Two sleeved neon lamps have to stay under their windows in a grill's lid, enclosed and apart from the other wiring. Datum: the lid's inside ceiling, midway between the lamps; x across, y to the rear, depths downward.
- Lamps: 8.5 wide, 6 deep, 22 mm long in y, centred at x ±12.5. Two 1.4 mm leads, 2.8 mm apart, leave each one's rear end at mid-depth.
- Windows: one through the ceiling over the middle of each lamp, 17 mm long in x and 8 mm wide in y, with a lens above it.
- A boss at the datum, 7 mm across, ends 6.3 mm down, with a pilot for an ST2.9 screw (head 2.4 mm high).
- Two ribs at y ±8, 12.3 mm long in x, 2 mm thick and 3 mm deep, are there to stop rotation.
- A steel shield lies 11.7 mm down; its beads rise to 10.7 mm.

The only loads are the lamps' weight and tugs on the leads. It is hot in there and mains is present, so the part must not feed a flame. 100,000 a year.

Mains, heat and flame point to PBT with 30% glass, V0 grade, injection-moulded.

The holder is a 1.5 mm floor with two open-topped cells; the lid's ceiling closes them, except at the windows, which run 2.5 mm past both side walls of each cell. So the lamps are not yet enclosed as the brief asks: a stray 2.3 mm lead can rise into a window beside the wall and cross it. The lid's windows must be shortened from 17 to 9 mm in x, which still shows the lamp's full 8.5 mm width; the ceiling then covers the side walls, and the gap left above them is too low for a lead. Each cell is 9.1 × 22.6 mm at its mouth, 0.3 mm clear of the lamp all round, and narrows slightly with the draft. Its walls are 1.5 mm thick and 5.8 mm high, so they end 0.5 mm short of the ceiling and the floor seats firmly on the boss.

A 4.8 mm notch in each rear wall lets the two leads out; they span 4.2 mm. It is open at the top, so a wired lamp simply drops in.

One screw through the middle is enough, because the cells stand 12.9 mm apart and straddle the 12.3 mm ribs, which stop the holder turning. Floor and screw head together reach 10.2 mm down, just clear of the shield.

CAD program (FreeCAD, mm):

```python
"""Lamp holder.

The origin is on the floor's upper face, which seats on the boss 6.3 mm below the brief's datum; z points up.
"""

import math

import FreeCAD as App
import Part
from FreeCAD import Vector

DRAFT = 1
PLAY = 0.3
SIDES = (-1, 1)
CLEAR_29 = 3.3
LAMP_X = 12.5
LAMP_W = 8.5
LAMP_D = 6
LAMP_L = 22
HOLDER_T = 1.5

Z = Vector(0, 0, 1)


def prism(outline, z0, z1, draft=DRAFT, edge=0):
    """The outline at z0, narrowing toward z1, where its edge may be rounded."""
    x0, x1, y0, y1, r = outline
    h = abs(z1 - z0)
    top = z0 + h
    inset = h * math.tan(math.radians(draft))

    # Two crossing trapezoidal bars, with a quarter cone in each corner
    xa, xb, ya, yb = x0 + r, x1 - r, y0 + r, y1 - r
    bar_x = Part.Face(Part.makePolygon([
        Vector(x0, ya, z0),
        Vector(x1, ya, z0),
        Vector(x1 - inset, ya, top),
        Vector(x0 + inset, ya, top),
        Vector(x0, ya, z0),
    ])).extrude(Vector(0, yb - ya, 0))
    bar_y = Part.Face(Part.makePolygon([
        Vector(xa, y0, z0),
        Vector(xa, y1, z0),
        Vector(xa, y1 - inset, top),
        Vector(xa, y0 + inset, top),
        Vector(xa, y0, z0),
    ])).extrude(Vector(xb - xa, 0, 0))
    corners = []
    for x, y, angle in ((xb, yb, 0), (xa, yb, 90), (xa, ya, 180), (xb, ya, 270)):
        centre = Vector(x, y, z0)
        cone = Part.makeCone(r, r - inset, h, centre, Z, 90)
        corners.append(cone.rotated(centre, Z, angle))
    body = bar_x.multiFuse([bar_y] + corners).removeSplitter()

    if edge:
        rim = [e for e in body.Edges if all(abs(v.Z - top) < 1e-4 for v in e.Vertexes)]
        body = body.makeFillet(edge, rim)
    return body if z1 > z0 else body.mirror(Vector(0, 0, z0), Z)


def oblong(width, y0, y1, r, x=0):
    return x - width / 2, x + width / 2, y0, y1, r


length, width, high = LAMP_L / 2 + PLAY, LAMP_W + 2 * PLAY, LAMP_D - 0.2
outer = length + HOLDER_T
holder = prism(oblong(2 * LAMP_X + width + 2 * HOLDER_T + 1, -outer - 0.5, outer + 0.5, 2.5), -HOLDER_T, 0)
for s in SIDES:
    holder = (
        holder
        .fuse(prism(oblong(width + 2 * HOLDER_T, -outer, outer, 2, s * LAMP_X), 0, high))
        .cut(prism(oblong(width, -length, length, 0.6, s * LAMP_X), high, 0, edge=0.4))
        .cut(prism(oblong(4.8, length - 1, outer + 1, 0.5, s * LAMP_X), high, 1.5, 3))
    )
holder = holder.cut(Part.makeCylinder(CLEAR_29 / 2, HOLDER_T + 2, Vector(0, 0, -HOLDER_T - 1)))

result = holder.removeSplitter()
Part.show(result)
```
